- One piece turns a piston's stroke into the movement of three gripper jaws. It travels 4.77 mm down from the closed position given here. 1,500 a year.
- Datum: gripper axis, z up from the finger faces.
- Jaws at 30°, 150° and 270°: T-slots leaning outward going up, 40° from the axis. Measured square from the datum point, the outer ramp lies at 4.5 mm and the lips from −0.4 to 1.8 mm. Slot 8.3 mm wide, 4.5 mm between lips.
- Body: 9.5 mm bearing hole with a rubber seal, z 13.3 to 21.3; ceiling z 13.3. Front plate below, at z 2.0.
- Piston: sits at z 26.1 on a socket 6.5 mm across with three flats 2.8 mm from the axis, facing the jaws, 2.2 mm deep. An M4 screw reaches down to z 21.4.
- Force 726 N down, 670 N up.
- Fitted from below, stem first, into jaws waiting 6.6 mm out.

The ramps and stem slide under load, so the hook is 16MnCr5, turned with its T-heads milled on an indexer, then case-hardened, ground and blackened.

Arms 8 mm wide span z 7.1 to 13. That leaves 0.3 mm to the ceiling when closed and 0.33 mm to the front plate when open. Each head has 0.025 mm of play to the ramps. The neck is 4 mm wide; at 242 N an arm and a lever of about 5 mm it bends to 242 × 5 / (4 × 5.9² / 6) = 52 MPa.

A cone trims each head to a point at the top, so it finds the mouth of its waiting slot. The chamfered long edges clear the slot's corners.

The stem is 9.44 mm, with a 20° lead for the seal and an undercut above the arms. Its key has a flat toward each arm, so the hook fits the piston in any of three positions. The M4 thread is 8 mm deep.

The part in CadQuery (millimetres):

```python
"""Wedge hook. It lies as it does when the jaws are closed"""

import math
import cadquery as cq

JAW_ANGLES = (270, 30, 150)
RAMP = 40  # from the centre line
Z_DECK = 30.7
M4 = (4, 0.7, 3.3)
DRILL_POINT = 140
HUB_ROOM_H = 0.9
STEM_LEAD = 0.6
LEAD_ANGLE = 20
STEM_HOLE, STEM_PLAY = 9.5, 0.06
STEM_D = STEM_HOLE - STEM_PLAY
PISTON_HUB_T = 5.5
Z_HUB = Z_DECK + HUB_ROOM_H
Z_SEAT = Z_HUB - PISTON_HUB_T
KEY_D, KEY_FLAT, KEY_H, KEY_CORNER, KEY_PLAY, KEY_LEAD = 6.5, 2.8, 2, 1.5, 0.03, 0.4  # a flat toward each arm, so the wedge fits any way round
BOLT_THREAD, BOLT_DEPTH = 8, 9.5
RAMP_PUSH, RAMP_PULL, LIP_T = 4.5, 1.8, 2.2  # the jaw's T-slot
RAMP_PLAY, RAMP_ROOM = 0.025, 0.35
HOOK_PUSH, HOOK_PULL = RAMP_PUSH - RAMP_PLAY, RAMP_PULL + RAMP_PLAY
ARM_W = 8
NECK_W = 4
HOOK_EDGE = 0.4  # on the T-heads' long edges: clears what the grinding wheel leaves in the T-slot's corners
HOOK_LEAD, HOOK_LEAD_R = 0.7, 11  # on their upper edges, which enter the jaws first
HOOK_TIP_R, HOOK_TIP_ANGLE = 13.4, 30  # a cone brings each T-head to a point, which finds the mouth of its slot
WEDGE_D, ARM_ROOT = 30, 3.5
Z_WEDGE, Z_WEDGE_TOP = 7.1, 13
UNDERCUT_D, UNDERCUT_W = 9, 0.8
FAR = 50


def tan(angle):
    return math.tan(math.radians(angle))


def polar(r, angle, side=0):
    """The point r out along a direction, and side to the left of it."""
    c, s = math.cos(math.radians(angle)), math.sin(math.radians(angle))
    return r * c - side * s, r * s + side * c


def wall(r, angle, z, side=0):
    """A plane that faces outward, with its y upright."""
    return cq.Plane((*polar(r, angle, side), z), (*polar(0, angle, 1), 0), (*polar(1, angle), 0))


def ramp(depth, angle=0):
    """A plane parallel to the ramps that faces the jaw at that angle, with its x running up the ramp."""
    c, s = math.cos(math.radians(RAMP)), math.sin(math.radians(RAMP))
    normal = cq.Vector(*polar(c, angle), -s)
    return cq.Plane(normal * depth, (*polar(s, angle), c), normal)


def turned(points, z=0):
    """A solid of revolution about the centre line, from (radius, height) points."""
    return cq.Workplane("XZ", origin=(0, 0, z)).polyline(points).close().revolve(360, (0, 0, 0), (0, 1, 0))


def tapped(thread, length, depth, z=0):
    """A blind tapped hole with the drill's point, down from z."""
    major, drill = thread[0] / 2, thread[2] / 2
    return turned([(0, 0), (major, 0), (major, -length), (drill, -length), (drill, -depth),
                   (0, -depth - drill / tan(DRILL_POINT / 2))], z)


# Three arms, with rounded roots and conical tips
height = Z_WEDGE_TOP - Z_WEDGE
root = ARM_W / 2 / math.sin(math.radians(60))
outline = []
for a in JAW_ANGLES:
    outline += [polar(WEDGE_D, a, -ARM_W / 2), polar(WEDGE_D, a, ARM_W / 2), polar(root, a + 60)]
wedge = (
    cq.Workplane("XY", origin=(0, 0, Z_WEDGE))
    .polyline(outline).close()
    .extrude(height)
    .edges("|Z")
    .filter(lambda e: math.hypot(e.Center().x, e.Center().y) < ARM_W)
    .fillet(ARM_ROOT)
)
z_tip = Z_WEDGE_TOP - (WEDGE_D / 2 - HOOK_TIP_R) / tan(HOOK_TIP_ANGLE)
wedge = wedge.intersect(turned([
    (0, Z_WEDGE), (WEDGE_D / 2, Z_WEDGE), (WEDGE_D / 2, z_tip), (HOOK_TIP_R, Z_WEDGE_TOP), (0, Z_WEDGE_TOP),
]))

for a in JAW_ANGLES:
    wedge = wedge.cut(cq.Workplane(ramp(HOOK_PUSH, a)).rect(2 * FAR, 2 * ARM_W).extrude(FAR))
    beside_neck = (ARM_W + NECK_W / 2) / 2
    wedge = wedge.cut(
        cq.Workplane(ramp(HOOK_PULL, a))
        .pushPoints([(0, beside_neck), (0, -beside_neck)])
        .rect(2 * FAR, ARM_W - NECK_W / 2)
        .extrude(-LIP_T - RAMP_ROOM)
    )

    # Chamfers along the T-head, and its lead-in
    wedge = wedge.cut(
        cq.Workplane(cq.Plane((0, 0, 0), ramp(0, a).zDir, ramp(0, a).xDir))
        .pushPoints([(depth, way * ARM_W / 2) for depth in (HOOK_PUSH, HOOK_PULL) for way in (1, -1)])
        .polygon(4, 2 * HOOK_EDGE)
        .extrude(FAR)
    )
    wedge = wedge.cut(
        cq.Workplane(wall(HOOK_LEAD_R, a, Z_WEDGE_TOP))
        .pushPoints([(way * ARM_W / 2, 0) for way in (1, -1)])
        .polygon(4, 2 * HOOK_LEAD)
        .extrude(FAR)
    )

# Stem and key
stem, neck, lead = STEM_D / 2, UNDERCUT_D / 2, STEM_LEAD * tan(LEAD_ANGLE)
wedge = wedge.union(turned([
    (0, Z_WEDGE_TOP), (neck, Z_WEDGE_TOP), (neck, Z_WEDGE_TOP + UNDERCUT_W), (stem, Z_WEDGE_TOP + UNDERCUT_W),
    (stem, Z_SEAT - STEM_LEAD), (stem - lead, Z_SEAT), (0, Z_SEAT),
]))
seat = cq.Workplane("XY", origin=(0, 0, Z_SEAT))
flats = seat.polyline([polar(2 * (KEY_FLAT - KEY_PLAY), a + 60) for a in JAW_ANGLES]).close().extrude(KEY_H)
key = (
    seat.circle(KEY_D / 2 - KEY_PLAY)
    .extrude(KEY_H)
    .intersect(flats)
    .edges("|Z").fillet(KEY_CORNER - KEY_PLAY)
    .faces(">Z").edges().chamfer(KEY_LEAD)
)
wedge = wedge.union(key)
wedge = wedge.cut(tapped(M4, BOLT_THREAD, BOLT_DEPTH, Z_SEAT + KEY_H))

result = wedge
```
